- Top joint of a hanging glass lifter: a pair links the lifting eye to the hanger, an upright tube standing behind it.
- Datum: the eye's centre, x to the rear, z up.
- The hanger is 40 mm deep (x 50 to 90) and 60 mm wide, with 6 mm corners. Its top is at z −90. The pair lies on its flanks.
- The eye's shank lies midway between the pair and is held by M10 bolts at (0, −102) and (0, −176).
- A 20 mm pin crosses at (67, −182). A tilting cylinder pushes up on it with 7.6 kN, 60 mm to one side of the middle.
- Hanging load: 3.3 kN.
- Above z −70 the crane's hook needs the space.
- 300 a year, for building sites.

The hanging load is small. The cylinder's pin decides, because it is loaded outside the pair. The nearer plate then carries 7.6 × 92.5 / 65 = 10.8 kN. On a 20 mm pin in 5 mm plate that is 108 MPa, so I take 5 mm S355, laser-cut.

The outline is a plain four-sided plate from z −86 to −200, with rounded corners. It covers both bolts and the pin. At 114 mm deep it barely bends between the eye and the hanger. Its top stays below the hook's space.

At the rear it ends at x 83. The hanger's rounded corner begins at 84, so the plate lies on the flat and has an edge for a fillet weld.

The bolt holes are 11 mm, with clearance. The pin's hole is reamed to 20 mm after welding, because it must line up through both plates and the tube. Its small lead-in on both sides is made before welding, since the tube then covers the inner edge: the laser cuts the hole to 18 mm, and both edges are countersunk to 21 mm.

CAD program (CadQuery, mm):

```python
"""Head plate, drawn flat: the origin is the eye's centre, x runs to the rear, y is the brief's z, and the thickness runs along z."""

import cadquery as cq

CLEAR = {3: 3.4, 4: 4.5, 5: 5.5, 6: 6.6, 8: 9, 10: 11, 12: 13.5, 16: 17.5, 20: 22}
LEAD_IN = 0.5
MID_PIN = 20
EYE_BOLTS = (-102, -176)
HANGER = (40, 60)
HANGER_X = 70
HEAD_PLATE_T = 5
DAMPER_TOP = (67, -182)


back = HANGER_X + HANGER[0] / 2 - 7
corners = [(-22, -86, 12), (back, -86, 10), (back, -200, 6), (-14, -200, 12)]

plate = cq.Workplane("XY").polyline([(x, y) for x, y, r in corners]).close().extrude(HEAD_PLATE_T)

# Reamed through, with a lead-in at both ends.
plate = (
    plate.faces(">Z")
    .workplane(origin=(0, 0, 0))
    .pushPoints([DAMPER_TOP])
    .hole(MID_PIN)
    .edges("%CIRCLE")
    .chamfer(LEAD_IN)
)

for x, y, r in corners:
    plate = plate.edges(cq.selectors.NearestToPointSelector((x, y, HEAD_PLATE_T / 2))).fillet(r)

plate = (
    plate.faces(">Z")
    .workplane(origin=(0, 0, 0))
    .pushPoints([(0, z) for z in EYE_BOLTS])
    .hole(CLEAR[10])
)

result = plate
```
